We need a support along the top of each side wall of a welded steel robot hull. The removable deck is bolted down to it, over a soft seal.

Take the hull's centreline and the front edge of the 665 mm deck opening as datums. The wall's inner face is 172 mm from the centreline, and the deck's M6 bolts lie at 157.5 mm. Along the hull they are at 58, 122, 234, 322, 442, 502, 562 and 622 mm. Their threaded inserts have 9 mm bodies and 13 mm heads, and the seal needs at least 7 mm of land on both sides of each head. Folded lips of the end plates already cover the first and last 30 mm of the opening.

On a 30 degree side slope the deck's payload presses one side down with up to 720 N. The outside is wet and muddy. Make 200 a year.

This is a flat shelf, so it is laser cut from 2.5 mm S235, which welds readily to the wall and to the lips at both ends.

The land sets the width. Half a head and 7 mm of seal need 13.5 mm on each side of the bolt line. The wall is 14.5 mm away, and I make the inner side equal, which gives 29 mm.

The length is 665 less two 30 mm lips and 1.5 mm of play, or 603.5 mm. The strip has to drop in without fitting: after folding and welding each lip's edge can lie 0.5 mm off, and the strip's own length 0.2 mm, which is 1.2 mm in all. A close 0.2 mm of play would fall 1 mm short of that. The welds at the strip's ends fill the play.

Eight 9 mm holes take the inserts. They are drilled after welding, in one setting with the hull, because a strip drilled beforehand would move with the weld's shrinkage and the deck's bolts would miss. The strip is symmetrical across its width and serves either side. It is painted with the hull.

The part in CadQuery (millimetres):

```python
"""Deck ledge, drawn as drilled in the hull; the laser cuts it without the holes.

x = 0 is the bolt line, 157.5 from the hull's centreline; y runs to the rear, from 370 behind the front edge of the deck opening; z = 0 is the underside.
"""

import cadquery as cq

HULL_W, WALL = 350, 3
DECK_FRONT = -370
DECK_REAR = 295
LIP, LEDGE_T = 30, 2.5  # the gaskets lie on lips and ledges
LEDGE_PLAY = 1.5  # between the lips, whose edges and the strip's length vary by 1.2 in all; the end welds fill it
DECK_BOLT_X, DECK_BOLT_Y = 157.5, (-312, -248, -136, -48, 72, 132, 192, 252)
INNER_W = HULL_W - 2 * WALL
LEDGE_W = INNER_W - 2 * DECK_BOLT_X
RIVET_NUT_D = 9
front = DECK_FRONT
rear = DECK_REAR
nuts = DECK_BOLT_Y

strip = (
    cq.Workplane("XY")
    .moveTo(0, (front + rear) / 2)
    .rect(LEDGE_W, rear - front - 2 * LIP - LEDGE_PLAY)
    .pushPoints([(0, y) for y in nuts])
    .circle(RIVET_NUT_D / 2)
    .extrude(LEDGE_T)
)

result = strip
```
